Children plug a motor unit into a toy robot. Its closed housing is split along the axis, and this is one half; 20,000 a year. Datum: unit's axis, x from the inner end, mm.
- Sockets: obround, 38.5 x 18.5 at the side and 38.2 x 18.2 on top. The unit works either way up.
- Socket ridges catch it at x 25.6 (9 wide, 0.8 deep) and x 7.9 (4 wide, 0.65 deep).
- Contact board: 1.6 thick, 26 wide from x 10.85 to 15.85, with a 10 wide tongue to x 0.6. The robot's connector and its cover, 19.6 x 13.8, reach in to x 9. The connector's slot leaves the tongue 0.15 mm of play a side. No side load on the tongue.
- Wheel hub: 12 mm journal, x 44.5 to 57.3, flange 14 x 1.6 from x 51.2. Wheel at x 64.5: 4 N steady, 100 N knocks, 20 N pull.
- Gear motor, 12 x 10 x 24, output face x 43.5, hangs on the hub and turns with up to 0.17 N·m.
- Children see the gears but can't touch them.

Because the unit works either way up, both halves can be the same piece. Each has two screw seats and two pilot bosses, one pin and one hole, so a half turned over meets its match. One mould makes all 20,000.

Clear polycarbonate shows the gears and takes the knocks; the walls are 1.8 mm. The hub runs in two half-bearings: 1.7 mm wide at x 45.6, and 4.1 mm long at the end, where a short nose lengthens the wall. With 0.2 mm of play over about 12 mm the hub tilts less than 1°. The hub's flange sits between them and takes the pull.

Ribs hold the gearbox with 0.15 mm of play: enough to stop it turning, without forcing the shaft. The housing can shift 0.25 mm each way in a side socket. The contact board floats 0.2 mm in the housing and has 0.15 mm more in the connector, 0.35 mm in all, so the housing bears on the socket before the tongue does. A 9.2 mm skirt shields the tongue. Grooves in the flat face match the two ridges.

CAD program (build123d, mm):

```python
"""Module half. Two of these, one turned over, make a housing: each has two screws' heads and the others' pilots, one pin and one hole.

The hub runs in two greased bearings and carries the motor, which the ribs only keep from turning."""

from math import radians, tan
from build123d import *

WALL = 2
DRAFT = 1
RIB_DRAFT = 0.6
RIB = 1.3
SCREW_D, SCREW_L, SCREW_HOLE, SCREW_HEAD = 2.9, 9.5, 3.3, 5.5  # thread-forming pan head
BOSS_D = 6.2
PILOT_PC = 2.5
TOP_RIDGE_W = 4
MODULE_L = 55
MODULE_W = 38
MODULE_H = 18
MODULE_WALL = 1.8
SKIRT, BULKHEAD, NOSE_L, NOSE_D = 9.2, 1.5, 2.1, 16
JOURNAL_D = 12
JOURNAL_PLAY = 0.2
MOTOR_FACE, INNER_BEARING_X, INNER_BEARING, CRADLE_X, GEARBOX_PLAY, CAN_PLAY = 43.5, 45.6, 1.7, 26.5, 0.15, 0.5
MODULE_SCREWS, MODULE_PIN_X, MODULE_SCREW_Y, MODULE_SCREW_SEAT = (CRADLE_X, INNER_BEARING_X), 36, 11, 2.6
MODULE_PILOT = SCREW_L - MODULE_SCREW_SEAT + 0.6
DETENT_RAMP, DETENT_LEAD = 40, 25  # degrees of the flank that holds, and of the lead-in
SIDE_DETENT, TOP_DETENT = (25.6, 0.8), (7.9, 0.65)  # x of the ridge's crest, and how deep it catches
CATCH_W = 10
CARD_W = 10
CARD_FLOAT = 0.2
CONTACT_BOARD_W = 26
CONTACT_BOARD_L = 5
CONTACT_BOARD_X = SKIRT + BULKHEAD + 0.15
PCB = 1.6
MOTOR_W = 12
MOTOR_H = 10
GEARBOX_L = 9
CAN_L = 15
UP = Align.CENTER, Align.CENTER, Align.MIN
DOWN = Align.CENTER, Align.CENTER, Align.MAX


def slope(angle):
    return tan(radians(angle))


def level(z):
    return Plane.XY.offset(z)


def extrude_drafted(amount, angle=DRAFT, mode=Mode.ADD):
    """Extrudes the pending sketch up or down; it narrows by the draft angle as it goes."""
    solids = []
    for solid in extrude(amount=amount, dir=(0, 0, 1), mode=Mode.PRIVATE).solids():
        low, *sides, high = solid.faces().sort_by(Axis.Z)
        root = (low if amount > 0 else high).center()
        solids.append(solid.draft(sides, Plane(root, z_dir=(0, 0, amount)), angle))
    with Locations((0, 0, 0)):
        add(solids, mode=mode)


def edges_at(shape, z):
    return [e for e in shape.edges() if all(abs(e.position_at(t).Z - z) < 1e-4 for t in (0, 0.5, 1))]


def ridge(x, depth, root, room=0.0):
    """A catch in section, along the module and out from its axis; with room, the groove that it clicks into."""
    crest, hold, lead = MODULE_H / 2 - depth - room, 1 / slope(DETENT_RAMP), 1 / slope(DETENT_LEAD)
    start, end = x + room * hold, x + 0.25 + 4 * room
    with BuildSketch() as outline:
        Polygon((start, crest), (end, crest), (end + (root - crest) * lead, root), (start - (root - crest) * hold, root), align=None)
    return outline.sketch


def module_room():
    """What is hollow in half a module, from the skirt to the hub's bore."""
    with BuildPart() as room:
        with BuildSketch(Plane.YZ.offset(-5)):
            SlotOverall(MODULE_W - 2 * MODULE_WALL, MODULE_H - 2 * MODULE_WALL)
        extrude(amount=MODULE_L + 5)
        with BuildSketch():
            for start, end in ((-5, SKIRT), (SKIRT + BULKHEAD, MODULE_L - WALL)):
                with Locations((start, 0)):
                    Rectangle(end - start, 2 * MODULE_W, align=(Align.MIN, Align.CENTER))
        extrude_drafted(MODULE_H, DRAFT, Mode.INTERSECT)
        with Locations((SKIRT + BULKHEAD / 2, 0)):  # the contact board floats in the bulkhead, so the housing bears before its tongue does
            Box(BULKHEAD + 1, CARD_W + 2 * CARD_FLOAT, PCB / 2 + CARD_FLOAT, align=UP)
        with BuildSketch(Plane.YZ.offset(MODULE_L - WALL - 1)):
            Circle((JOURNAL_D + JOURNAL_PLAY) / 2)
            split(bisect_by=Plane.XZ, keep=Keep.BOTTOM)
        extrude(amount=10)
    return room.part


room, inner = module_room(), MODULE_H / 2 - MODULE_WALL
board_end, motor_back, gearbox_x = CONTACT_BOARD_X + CONTACT_BOARD_L + 0.15, MOTOR_FACE - GEARBOX_L - CAN_L, MOTOR_FACE - 0.75
heads, pilots = ([(x, s * MODULE_SCREW_Y) for x in MODULE_SCREWS] for s in (1, -1))
with BuildPart() as ribs:
    with BuildSketch(level(inner + 1)):
        for x, thickness, width in ((CRADLE_X, RIB + 0.2, MODULE_W), (gearbox_x, RIB + 0.2, 2 * MODULE_SCREW_Y), (INNER_BEARING_X, INNER_BEARING, MODULE_W),
                                    (motor_back - RIB / 2 - CAN_PLAY, RIB + 0.2, 4.4)):
            with Locations((x, 0)):
                Rectangle(thickness, width)
        with Locations((board_end, 0)):
            with GridLocations(0, CONTACT_BOARD_W - 3, 1, 2):
                Rectangle(3, 1.6)
        with Locations(*heads):
            Circle(SCREW_HEAD / 2 + 1.8)
        with Locations(*pilots):
            Circle(BOSS_D / 2)
        with Locations((MODULE_PIN_X, MODULE_SCREW_Y), (MODULE_PIN_X, -MODULE_SCREW_Y)):
            Circle(2)
    extrude_drafted(-inner - 1, RIB_DRAFT)
    for x, play in ((CRADLE_X, CAN_PLAY), (gearbox_x, GEARBOX_PLAY)):  # N20 gear motor, 12 x 10
        with BuildSketch(Plane.YZ.offset(x)):
            Trapezoid(MOTOR_W + 2 * play + 0.05, MOTOR_H / 2 + play, 90 - RIB_DRAFT, align=(Align.CENTER, Align.MIN))
        extrude(amount=RIB, both=True, mode=Mode.SUBTRACT)
    with BuildSketch(Plane.YZ.offset(INNER_BEARING_X)):
        Circle((JOURNAL_D + JOURNAL_PLAY) / 2)
    extrude(amount=RIB, both=True, mode=Mode.SUBTRACT)
    with Locations((motor_back - 1, 0)):
        Box(3, MOTOR_W, MOTOR_H / 2 - 1.9, align=UP, mode=Mode.SUBTRACT)
    with Locations((board_end - 1, 0)):
        Box(2, CONTACT_BOARD_W, PCB / 2 + CARD_FLOAT, align=UP, mode=Mode.SUBTRACT)
    with BuildSketch(Plane.YZ):
        SlotOverall(MODULE_W - MODULE_WALL, MODULE_H - MODULE_WALL)
    extrude(amount=MODULE_L, mode=Mode.INTERSECT)
with BuildPart() as half:
    with BuildSketch(Plane.YZ):
        SlotOverall(MODULE_W, MODULE_H)
    extrude(amount=MODULE_L)
    fillet(half.edges().group_by(Axis.X)[-1], 1.5)
    chamfer(half.edges().group_by(Axis.X)[0], 0.5)
    with BuildSketch():
        Rectangle(MODULE_L, 2 * MODULE_W, align=(Align.MIN, Align.CENTER))
    extrude_drafted(MODULE_H, DRAFT, Mode.INTERSECT)
    with BuildPart():  # nose that lengthens the outer bearing
        with BuildSketch(Plane.YZ.offset(MODULE_L - 1)):
            Circle(NOSE_D / 2)
        extrude(amount=NOSE_L + 1)
        with BuildSketch():
            Rectangle(MODULE_L + NOSE_L, MODULE_W, align=(Align.MIN, Align.CENTER))
        extrude_drafted(MODULE_H, DRAFT, Mode.INTERSECT)
    add(room, mode=Mode.SUBTRACT)
    add(ribs.part)
    for detent, width in ((SIDE_DETENT, CATCH_W + 1), (TOP_DETENT, TOP_RIDGE_W + 1)):  # a side socket's ridge bridges the narrow groove
        with BuildSketch(Plane.XZ):
            add(ridge(*detent, MODULE_H / 2, room=0.1))
        extrude(amount=width / 2, both=True, mode=Mode.SUBTRACT)
    with Locations(*[(x, y, MODULE_SCREW_SEAT) for x, y in heads]):
        Cone(SCREW_HEAD / 2 + 0.3, SCREW_HEAD / 2 + 0.45, MODULE_H / 2, align=UP, mode=Mode.SUBTRACT)
        Cylinder(SCREW_HOLE / 2, MODULE_SCREW_SEAT, align=DOWN, mode=Mode.SUBTRACT)
    with Locations(*pilots):
        Cone(PILOT_PC / 2 + 0.03, PILOT_PC / 2 - 0.05, MODULE_PILOT, align=UP, mode=Mode.SUBTRACT)
        Cone(SCREW_D / 2 + 0.1, PILOT_PC / 2, 0.6, align=UP, mode=Mode.SUBTRACT)
    with Locations((MODULE_PIN_X, -MODULE_SCREW_Y)):
        Cone(1.05, 1, 4, align=UP, mode=Mode.SUBTRACT)
    with Locations((MODULE_PIN_X, MODULE_SCREW_Y)):
        Cylinder(0.95, 2.5, align=DOWN)
    chamfer(edges_at(half, -2.5), 0.3)

result = half.part
```
